- One of twelve coils that drive a 3.5 kW servo motor, each on its own tooth.
- Must give at least 275 ampere-turns at 8.5 A continuous, and three times that in short peaks. All twelve together may lose about 100 W at 120 °C.
- Axes: x across the tooth, y outward from the motor's axis, z along the iron from its front end; mm.
- Tooth: iron 84 long; insulated flanks at x = ±8.0. At each end a rounded saddle, radius 7.5, rises 10.2 above the iron.
- Room in the slots: y = 57.0 to 71.4, out to x = ±14.4.
- Both ends leave at the rear through a cheek that fills y = 71.9 to 73.5: the first by a slit at x = 8.8, the last past the cheek's edge at x = −12.3. They are soldered to links: the first end up to z = 93.6, the last up to z = 96.
- Needed: 72,000 a year.

275 / 8.5 = 32.4, so the coil has 33 turns. The largest round wire that fits them is 1.5 copper, 1.58 over its enamel, laid at a pitch of 1.6. Nine rows take 9 × 1.6 = 14.4, exactly the room there is, and four layers end at x = 14.39.

The current density is 8.5 / 1.77 = 4.8 A/mm². A mean turn is about 247 long, so a coil has 8.2 m of wire and loses about 8 W hot; twelve make 96 W.

The wire climbs to the next layer at the front and steps to the next row at the rear, where each bend is a half turn round the saddle. With an even number of layers, the winding finishes at the slot floor, where it began. Both ends can therefore jog 3.5 outward past the cheek. The two tails reach z = 94.8 and 97.2, just beyond their links.

CAD program (build123d, mm):

```python
"""Stator coil."""

import math
from build123d import *

SHEET = 0.5
SHEETS = 168
STACK = SHEET * SHEETS
TOOTH_W = 15
SLOT_FLOOR = 71.9
FILM = 0.5  # of the slot liner, and the radius inside its creases; no thinner channel is drawn
CUFF = 2.2  # the liner stands out of the stack; with its wall, 2.7 of creepage
WIRE_OUTSIDE = 1.58  # as sold, over its grade 2 enamel
WIRE_PITCH = 1.6  # turn lies on turn
LAYERS = 4
ROWS = 9
FIRST_LAYER = TOOTH_W / 2 + FILM + WIRE_OUTSIDE / 2 + 0.01
FIRST_ROW = SLOT_FLOOR - FILM - WIRE_PITCH / 2
OVERHANG = CUFF  # of the straight wire beyond the stack
JOG = (60, 2.25, 1.5)  # takes the wire's ends out behind the cheek: angle, radius, straight
TAILS = (4, 6.4)  # straight lengths of the first and the last end


def tan(degrees):
    return math.tan(math.radians(degrees))


def coil_bars():
    """Where the straight runs of wire lie in the two slots, (x, y), in the order of winding. Layers climb at the front end, rows step at the rear."""
    seats = [(0, 0)] + [(layer, row) for layer in range(LAYERS) for row in (range(ROWS - 2, -1, -1) if layer % 2 else range(1, ROWS))]
    bars = []
    for (layer, row), (then, _) in zip(seats, seats[1:] + seats[-1:]):
        y = FIRST_ROW - row * WIRE_PITCH
        bars += [(FIRST_LAYER + layer * WIRE_PITCH, y), (-FIRST_LAYER - then * WIRE_PITCH, y)]
    return bars


JOG_OUT = 2 * JOG[1] * (1 - math.cos(math.radians(JOG[0]))) + JOG[2] * math.sin(math.radians(JOG[0]))
JOG_UP = 2 * JOG[1] * math.sin(math.radians(JOG[0])) + JOG[2] * math.cos(math.radians(JOG[0]))
TAIL_ENDS = [STACK + OVERHANG + JOG_UP + tail for tail in TAILS]

bars, ends = coil_bars(), (STACK + OVERHANG, -OVERHANG)
reach = JOG[1] * tan(JOG[0] / 2)
with BuildPart() as coil:
    with BuildLine() as wire:
        for k, (x, y) in enumerate(bars):
            run = Line((x, y, ends[k % 2]), (x, y, ends[1 - k % 2]))
            if k + 1 < len(bars):
                TangentArc(run @ 1, (*bars[k + 1], ends[1 - k % 2]), tangent=run % 1)
        for (x, y), tail in zip((bars[0], bars[-1]), TAIL_ENDS):
            FilletPolyline((x, y, ends[0]), (x, y, ends[0] + reach + 0.001), (x, y + JOG_OUT, ends[0] + JOG_UP - reach),
                           (x, y + JOG_OUT, tail), radius=JOG[1] - 0.05)
    with BuildSketch(Plane.XY.offset(TAIL_ENDS[0])):
        with Locations((bars[0][0], bars[0][1] + JOG_OUT)):
            Circle(WIRE_OUTSIDE / 2)
    sweep(path=wire.wire())

result = coil.part
```
